A hinged dome over a patient's head is kept shut by one small catch on the litter's rim, worked with a gloved finger. That catch is your part; we need 30 a year.

It turns on an upright M6 screw. A spacer and a spring washer carry its underside 4.5 above the rim, and the washer's friction keeps it where it is set. When the dome is shut, its flat metal foot lies just above the rim. Along the rim, the foot's near edge is 11 from the screw's axis and it reaches 40 further; across the rim, it ends 2.5 outboard of that axis. Its top is 4.05 above the rim.

Shut, the catch must hold the foot down against 100 N. Turned a quarter, it must let the foot rise freely. It lives outdoors.

Two distances settle the outline. To hold, the catch must reach well past 11 mm from its screw; turned a quarter, it must stay inside 11 mm.

So it is a plain bar with round ends, 18 wide and 48 long, with the hole off centre. The long end reaches 28 and covers the foot by 17. Turned, the half width of 9 clears the foot's edge by 2. The short end, 20 long, gives the finger something to push, and shows which way the catch points.

It is cut by laser from 5 mm 5052 and anodised for outdoors. At 100 N, about 20 mm from the screw, the section beside the 6.2 mm hole sees 2,000 / (11.8 × 5² / 6) = 41 MPa, well below yield.

The foot lies 0.45 below the catch, so the catch turns over it without catching, and the foot can lift no more than that.

The model, in CadQuery:

```python
"""Turn button, drawn shut about its screw's axis. Its underside is z = 0, 4.5 above the rim; the foot lies toward -y."""

import cadquery as cq

BUTTON_REACH = 28
BUTTON_TAIL = 20
BUTTON_W = 18
BUTTON_T = 5

result = (
    cq.Workplane("XY")
    .center(0, (BUTTON_TAIL - BUTTON_REACH) / 2)
    .slot2D(BUTTON_REACH + BUTTON_TAIL, BUTTON_W, 90)
    .extrude(BUTTON_T)
    .cut(cq.Workplane("XY").circle(6.2 / 2).extrude(BUTTON_T))
)
```
